Two loose propeller blades swing on posts of a moulded hub, and something must keep them there. That is this part's job.

From the rotor's axis and the hub's upper face: the posts stand 5.8 mm to each side, are 2.8 mm across and 1.9 mm high, and have 1.1 mm pilot holes for 1.4 mm screws with heads 2.7 mm across. The blades' eyes are 1.75 mm thick and 6.4 mm across, and must swing freely by 100° either way. The shaft ends 1.3 mm above the face. The hub's outline is 18.8 mm long and 11 mm wide at the middle, with round ends of 3.6 mm radius.

At 7,200 rpm each blade pulls outward on its post with about 10 N and lifts with 0.27 N. Blades hit things, and owners replace them. Each craft has four rotors: 400,000 a year.

Blade strikes call for a tough plastic, so the plate is moulded in nylon. It repeats the hub's outline, covers both eyes completely and is symmetrical about the rotor's axis, so it adds no imbalance.

The plate rests on the posts, not on the blades. The 1.9 mm posts leave the 1.75 mm eyes 0.15 mm of play however hard the screws are tightened. The flat underside also clears the shaft's end by 0.6 mm.

It is 1.3 mm thick. At each post there is a 1.6 mm hole with a seat 3 mm across and 0.4 mm deep, which sinks the lower part of the screw head and leaves 0.9 mm of nylon beneath it. With both screws in, the plate ties the tops of the two posts together, and the blades' opposite pulls partly cancel through it. The upper edge is rounded by 0.5 mm, and a small countersunk hole marks the middle.

CAD program (CadQuery, mm):

```python
"""Hub plate. x and y start at the rotor's axis; z is measured from the floor under the craft, so the hub's upper face lies at z = 63.7."""

from math import acos, cos, degrees, radians, sin
import cadquery as cq

CLEAR = 1.6
POCKET = 3.0
HUB_Z, HUB_GAP, HUB_TOP_Z = (62.5, 63.7), 1.9, 66.9
PIN_X = 5.8
HUB_END_R = 3.6
HUB_MID_R = 5.5


def polar(r, angle):
    return r * cos(radians(angle)), r * sin(radians(angle))


def hub_outline(z):
    slope = degrees(acos((HUB_MID_R - HUB_END_R) / PIN_X))
    (mx, my), (ex, ey) = polar(HUB_MID_R, slope), polar(HUB_END_R, slope)
    return (
        cq.Workplane("XY", origin=(0, 0, z))
        .moveTo(-mx, my)
        .threePointArc((0, HUB_MID_R), (mx, my))
        .lineTo(PIN_X + ex, ey)
        .threePointArc((PIN_X + HUB_END_R, 0), (PIN_X + ex, -ey))
        .lineTo(mx, -my)
        .threePointArc((0, -HUB_MID_R), (-mx, -my))
        .lineTo(-PIN_X - ex, -ey)
        .threePointArc((-PIN_X - HUB_END_R, 0), (-PIN_X - ex, ey))
        .close()
    )


HUB_SCREW_Z = HUB_TOP_Z - 0.4


def make_hub_plate():
    z0 = HUB_Z[1] + HUB_GAP
    return (
        hub_outline(z0)
        .extrude(HUB_TOP_Z - z0)
        .faces(">Z")
        .edges()
        .fillet(0.5)
        .faces(">Z")
        .workplane(origin=(0, 0, HUB_TOP_Z))
        .cskHole(2 * 0.7, 2 * 1.1, 82)
        .rarray(2 * PIN_X, 1, 2, 1)
        .cboreHole(CLEAR, POCKET, HUB_TOP_Z - HUB_SCREW_Z)
    )


result = make_hub_plate()
```
